A motor turns the focus ring of a lens inside a sewer camera, and this plate holds the motor to the lens. Seen from the rear with the lens axis as datum, the motor's shaft is 26 mm to the right; the motor has a 4 mm boss and two M1.6 threads 9 mm apart, one above and one below the shaft. The lens offers a 32 mm land. Three M3 pillars stand on a 28 mm radius at 90°, 210° and 330° anticlockwise from the motor. A 2 mm screw on the ring must swing 60° either way from 256° and then meet 2.5 mm pins on a 22 mm radius, with up to 25 N. The plate slides in a 68 mm bore. Twenty are made yearly.

The gears run well only if lens and motor keep their distance, so the plate itself locates both. Its bore is 32.05 mm for the lens's 32 mm land, and a 4.02 mm hole takes the motor's boss 26 mm away. Laser cutting makes the outline and boring finishes the fit.

It is a 67.2 mm disc of 2.5 mm 6061-T6, with 0.4 mm of room all round in the camera's bore. Two 1.8 mm holes take the motor's screws and three 3.4 mm holes the pillars'.

The stop pins press into 2.48 mm holes. Screw and pin touch when their centres are 2.25 mm apart, which is 5.9° at a 22 mm radius. The holes therefore lie 65.9° either side of the middle, and the ring gets its full 120°.

CAD program (build123d, mm):

```python
"""Focus plate."""

import math
from build123d import *

CLEAR = {1.6: 1.8, 3: 3.4, 5: 5.5, 6: 6.6, 8: 9, 12: 13}  # clearance holes
PLATE_D = 67.2
PLATE_T = 2.5
PILLAR_R = 28
PILLAR_ANGLES = (90, 210, 330)
LENS_RING_D = 32
PILOT_PLAY, MOTOR_SEAT = 0.05, 4.02  # each plate is centred on the lens and centres its motor, which sets the gears' distance
GEAR_MODULE = 0.5
GEAR_TEETH = 78
PINION_TEETH = 26
GEAR_CENTRES = GEAR_MODULE * (GEAR_TEETH + PINION_TEETH) / 2
FOCUS_RANGE, IRIS_RANGE = 120, 80
DOG_D = 2
DOG_TURN = 3 * 360 / GEAR_TEETH
STOP_PIN = 2.5
STOP_PIN_SEAT = 2.48
STOP_PIN_R = 22
N20_APART = 9  # the two M1.6 threads, centre to centre


def polar(r, degrees):
    return r * math.cos(math.radians(degrees)), r * math.sin(math.radians(degrees))


PILLARS = [polar(PILLAR_R, a) for a in PILLAR_ANGLES]
STAGE_SIDES, STAGE_RANGES = (-1, 1), (IRIS_RANGE, FOCUS_RANGE)  # iris, focus: the side of the lens that the motor is on


def motor_holes(side):
    """Places and sizes of the holes for a gear motor on that side of the lens."""
    return [((side * GEAR_CENTRES, 0), MOTOR_SEAT)] + [((side * GEAR_CENTRES, y * N20_APART / 2), CLEAR[1.6]) for y in (-1, 1)]


def stop_pins(k):
    """Where the pins stand that end a ring's range, backward and forward."""
    beside = STAGE_RANGES[k] / 2 + math.degrees(math.asin((DOG_D + STOP_PIN) / 2 / STOP_PIN_R))
    return [polar(STOP_PIN_R, -90 - STAGE_SIDES[k] * DOG_TURN - way * beside) for way in (-1, 1)]


k = 1
pilot = LENS_RING_D
holes = ()

with BuildPart() as plate:
    with BuildSketch():
        Circle(PLATE_D / 2)
        Circle((pilot + PILOT_PLAY) / 2, mode=Mode.SUBTRACT)
        for at, d in [*holes, *motor_holes(STAGE_SIDES[k]), *[(at, CLEAR[3]) for at in PILLARS], *[(at, STOP_PIN_SEAT) for at in stop_pins(k)]]:
            with Locations(at):
                Circle(d / 2, mode=Mode.SUBTRACT)
    extrude(amount=PLATE_T)

result = plate.part
```
